We need a cross member that carries one end of a water tray and the machinery in it. Measure from the middle of its top face. Two legs of 80 mm square steel tube stand under it, centred 560 mm to each side, and join it permanently. The tray's flat floor, 1,290 mm wide, lies on top, and the member must not stick out past it. Four M8 bolts come down through the tray on the centreline, at 262 and 414 mm to each side, and need threads that can be tightened from above only. The worst load is 4 kN, half of it through each pair of bolts. The floor should sink less than 0.5 mm, because guide rails stand on it. Splashes are likely. Twelve a year.

Stiffness decides this one. I take the same 80 mm square tube as the legs, with a 5 mm wall, so the welds join equal faces. Each 2 kN acts on average 222 mm in from a leg, which gives 444 N m. On a section modulus of about 33,500 mm³ that is only 13 MPa, and the middle sinks about 0.23 mm.

The tube is S235, sawn to 1,240 mm. That leaves 25 mm inside the tray's edge at each end and 20 mm past the legs for the weld. A 5 mm wall would hold only four turns of an M8 thread, and nobody can reach a nut inside. So the top wall has four 11 mm holes for M8 blind rivet nuts, drilled in a jig at 262 and 414 mm. The member is painted with the frame after welding. Paint doesn't reach the inside, so a plastic tube plug then closes each end against splashes.

The part in build123d (millimetres):

```python
"""Tray bearer. x runs along it and z up; the origin is in the middle of the tube, 40 below the middle of its top face."""

from functools import cache
from build123d import *

RIVET_NUT = {5: (7, 12, 5), 8: (11, 20, 8)}  # with a reduced head: hole, length, plain part
TUBE, TUBE_WALL, TUBE_R = 80, 5, 8
BEARER_HALF = 620
WAY_X = 316
WAY_BOLTS = (-54, 98)
UP = (0, 0, 1)
BELOW = (Align.CENTER, Align.CENTER, Align.MAX)
SIDES = (-1, 1)


def facing(point, out, along=None):
    """A place at the point, with its z along out."""
    return Plane(point, x_dir=along, z_dir=out).location


def bore(points, out, d, depth, lead=0):
    """Holes into the face that looks along out."""
    with Locations(*(facing(p, out) for p in points)):
        Cylinder(d / 2, depth, align=BELOW, mode=Mode.SUBTRACT)
        if lead:
            Cone(d / 2, d / 2 + lead, lead, align=BELOW, mode=Mode.SUBTRACT)


def hollow_section(w, h, wall, r, plane):
    with BuildSketch(plane) as sketch:
        RectangleRounded(w, h, r)
        RectangleRounded(w - 2 * wall, h - 2 * wall, r - wall, mode=Mode.SUBTRACT)
    return sketch.sketch


def base_tube(length, plane):
    with BuildPart() as p:
        extrude(hollow_section(TUBE, TUBE, TUBE_WALL, TUBE_R, plane), length / 2, both=True)
    return p.part


@cache
def make_tray_bearer():
    with BuildPart() as p:
        add(base_tube(2 * BEARER_HALF, Plane.YZ))
        bore([(s * (WAY_X + x), 0, TUBE / 2) for s in SIDES for x in WAY_BOLTS], UP, RIVET_NUT[8][0], TUBE_WALL)
    return p.part


result = make_tray_bearer()
```
